- 200 a year, one in each drone.
- It guides a 5 kg battery, lowered by hand, past two frame plates, and keeps it off the wiring beside it.
- Datum: top face of the upper plate, on the bay's centre. The lower plate's underside is 41 mm below.
- Both plates have an opening of 105.2 x 240 mm, corners R16.
- The battery is 100.4 x 235.2 mm, corners R13.6, at 19 mm above the datum, and tapers 0.6° a side downward.
- Leads run lengthwise 55.3 mm either side of the centre: two of 2 mm at heights 8.5 and 11.9, one of 3 mm at 15.8. They must be held, and come out for repair.
- The upper plate has 2.4 mm holes at (±55.3, ±28) to fix it by.
- Inside a vented hull; some damp.

A thin tube with clips on its flanks, 200 times a year, doesn't pay for a mould with slides. Sintered PA12 gives it in one piece, printed standing on its foot.

The wall is 1 mm, and the inside 102.4 x 237.2 mm. That leaves 0.4 mm to the plates and 1 mm a side round the battery just below the mouth. It is 60 mm tall, from the lower plate's underside to 19 mm above the datum, so the pack can't catch on either plate's edge. The top 4 mm flare out by 1.5 mm to catch a pack that is put in askew.

A ledge 2 mm wide rests on the upper plate. Eight ribs, 5 mm thick, carry the leads in keyholes: each hole is 0.2 mm over its lead, and its mouth is 0.7 of the lead's diameter, so the lead snaps in and pulls out. Four of the ribs take tapping screws from below, in 1.8 mm holes.

CAD program (CadQuery, mm):

```python
"""Bay liner. The bay's wall, which guides the pack past both plates and keeps it off the leads. Those that run beside it snap into keyholes in its ribs.
The datum, the upper plate's top face, lies at z = 454.5."""

import cadquery as cq

ARM_Z = 434
PLATE = 1.5
ROOT_H = 38
LOWER_Z = ARM_Z - ROOT_H / 2 - PLATE
UPPER_Z = ARM_Z + ROOT_H / 2
LINER, LINER_R, LINER_WALL, LINER_TOP = (102.4, 237.2), 14.6, 1, 473.5  # the bay's wall, inside
LINER_FLARE, LINER_LEDGE = (1.5, 4), (2, 1.2)  # each: how far out, how high
CLIP_X, CLIP_Y, CLIP_RIB, CLIP_LEVELS = 55.3, (-84, -28, 28, 84), (3, 5), (463, 466.4, 470.3)  # rib: reach beyond the leads, thickness; levels: front arm's signal, side arm's, feed
LINER_SCREWS = [(s * CLIP_X, y) for s in (-1, 1) for y in CLIP_Y[1:3]]
SIGNAL_LEAD = 2
FEED_LEAD = 3

UPPER_TOP = UPPER_Z + PLATE


def liner_level(z, wider):
    level = (
        cq.Sketch()
        .rect(LINER[0] + 2 * wider, LINER[1] + 2 * wider)
        .vertices()
        .fillet(LINER_R + wider)
    )
    return level.moved(cq.Location(cq.Vector(0, 0, z)))


(flare, high), (reach, thick), wall_x = LINER_FLARE, CLIP_RIB, LINER[0] / 2
rows = ((LOWER_Z, 0), (LINER_TOP - high, 0), (LINER_TOP, flare))
outside, inside = (
    cq.Workplane("XY").placeSketch(*[liner_level(z, wall + out) for z, out in rows]).loft(ruled=True)
    for wall in (LINER_WALL, 0)
)
ledge = (
    cq.Workplane("XY")
    .placeSketch(liner_level(UPPER_TOP, LINER_WALL + LINER_LEDGE[0]))
    .extrude(LINER_LEDGE[1])
)

rib = cq.Workplane("XY", origin=(wall_x, 0, UPPER_TOP)).box(
    CLIP_X + reach - wall_x, thick, LINER_TOP - UPPER_TOP, centered=(False, True, False)
)
for z, d in zip(CLIP_LEVELS, (SIGNAL_LEAD, SIGNAL_LEAD, FEED_LEAD)):
    lead = cq.Workplane("XZ", origin=(CLIP_X, 0, z)).circle((d + 0.2) / 2).extrude(thick / 2, both=True)
    slot = cq.Workplane("XY", origin=(CLIP_X, 0, z)).box(reach, thick, 0.7 * d, centered=(False, True, True))
    rib = rib.cut(lead).cut(slot)

liner = outside.union(ledge)
for turn in (0, 180):
    for y in CLIP_Y:
        liner = liner.union(rib.translate((0, y, 0)).rotate((0, 0, 0), (0, 0, 1), turn))

screws = cq.Workplane("XY", origin=(0, 0, UPPER_TOP)).pushPoints(LINER_SCREWS).circle(1.8 / 2).extrude(6)
liner = liner.cut(inside).cut(screws)

result = liner
```
